A gearmotor turns a lead screw that pulls a piercing lever. The bracket holds the motor and takes the screw's pull. It stands between two decks, 40 mm apart.

Datum: the motor's face, y = 0, on the lower deck, z = 0; the screw points along -y, mm.
- Motor 20 across, behind the face, axis at z = 13.5; 7 mm boss; two M2.5 screws at x = ±7.5, driven from the screw's side.
- The screw is 6 mm, with a 10 mm hub. Hub and washers fill y = -3 to -16.3, play included, and drop in from above.
- The pull, up to 80 N, acts away from the motor on the washer at y = -16.3.
- 2.9 mm tapping screws: from below at (±7,-9.5), from above at (±7,8).
- Nothing beyond y = -22: the lever comes close.
- Five a year.

The pull acts 13.5 mm above the lower deck. Fixed to that deck alone, the bracket would try to tip it. Standing between both, it passes 80 × 13.5 / 40 = 27 N to the upper deck and 53 N to the lower, each in the deck's own plane.

So it is a box: a 3 mm motor wall up to the roof, a 3.7 mm thrust wall, a 7.4 mm base, and a 2.7 mm web on each side that ties the walls together. An 8 mm brace reaches back over the motor and takes the upper screws.

It is printed in PETG on its side, so the pull runs along the layers instead of parting them. The supports this needs are acceptable on five pieces.

The top stays open and the thrust wall is slotted from above, so that screw, hub and washer drop in together. Two 5 mm holes in that wall let a key reach the motor's screws.

CAD program (CadQuery, mm):

```python
"""Pierce bracket. A box that stands between both decks, so that they take the screw's pull in their own planes."""

import cadquery as cq

M25_PRINTED = 2.9
PILOT_29 = 2.5
ROOM_H = 40
AXIS_H = 13.5
LEAD_D = 6
HUB_L = 11
HUB_GAP = 4
WALL_W, MOTOR_WALL_T, THRUST_WALL_T, WASHER_T, DRIVE_BASE_T = 26, 3, 3.7, 1, 7.4
END_PLAY = 0.3  # of the hub between its two washers
THRUST_FACE = HUB_GAP + HUB_L + WASHER_T + END_PLAY
DRIVE_END = THRUST_FACE + THRUST_WALL_T
DRIVE_FEET = [(-7, -9.5), (7, -9.5)]
SIDE_WEB_T, BRACE_L, BRACE_T, BRACE_SCREWS = 2.7, 12, 8, [(-7, 8), (7, 8)]  # the pierce bracket is boxed, and braced to the roof
GEARMOTOR_D = 20
GEARMOTOR_HOLES = 15

half, top = WALL_W / 2, AXIS_H + GEARMOTOR_D / 2
motor_screws = [(-GEARMOTOR_HOLES / 2, AXIS_H), (GEARMOTOR_HOLES / 2, AXIS_H)]

# the base, the thrust wall, the motor's wall and the brace, in one profile
bracket = (
    cq.Workplane("YZ")
    .polyline([
        (0, 0), (-DRIVE_END, 0), (-DRIVE_END, top), (-THRUST_FACE, top),
        (-THRUST_FACE, DRIVE_BASE_T), (-MOTOR_WALL_T, DRIVE_BASE_T), (-MOTOR_WALL_T, ROOM_H),
        (BRACE_L, ROOM_H), (BRACE_L, ROOM_H - BRACE_T), (0, ROOM_H - BRACE_T),
    ])
    .close()
    .extrude(half, both=True)
)

# side webs
for side in (-1, 1):
    web = (
        cq.Workplane("YZ", origin=(side * half, 0, 0))
        .polyline([(0, 0), (-DRIVE_END, 0), (-DRIVE_END, top), (-MOTOR_WALL_T, ROOM_H), (BRACE_L, ROOM_H), (BRACE_L, ROOM_H - BRACE_T), (0, top - 4)])
        .close()
        .extrude(-side * SIDE_WEB_T)
    )
    bracket = bracket.union(web)

# motor's wall: the shaft and the gearmotor's screws
motor_wall = cq.Workplane("XZ")
bracket = bracket.cut(motor_wall.center(0, AXIS_H).circle(7.2 / 2).extrude(MOTOR_WALL_T))
bracket = bracket.cut(motor_wall.pushPoints(motor_screws).circle(M25_PRINTED / 2).extrude(MOTOR_WALL_T))

# thrust wall: the lead screw's slot, open at the top, and the way to the gearmotor's screws
thrust_wall = cq.Workplane("XZ", origin=(0, -THRUST_FACE, 0))
slot_r = LEAD_D / 2 + 0.3
slot = (
    thrust_wall.moveTo(-slot_r, top)
    .lineTo(-slot_r, AXIS_H)
    .threePointArc((0, AXIS_H - slot_r), (slot_r, AXIS_H))
    .lineTo(slot_r, top)
    .close()
    .extrude(THRUST_WALL_T)
)
bracket = bracket.cut(slot)
bracket = bracket.cut(thrust_wall.pushPoints(motor_screws).circle(5 / 2).extrude(THRUST_WALL_T))

# pilot holes to both decks
feet = cq.Workplane("XY").pushPoints(DRIVE_FEET).circle(PILOT_29 / 2).extrude(DRIVE_BASE_T)
brace_holes = (
    cq.Workplane("XY", origin=(0, 0, ROOM_H - BRACE_T))
    .pushPoints(BRACE_SCREWS)
    .circle(PILOT_29 / 2)
    .extrude(BRACE_T)
)

result = bracket.cut(feet).cut(brace_holes)
```
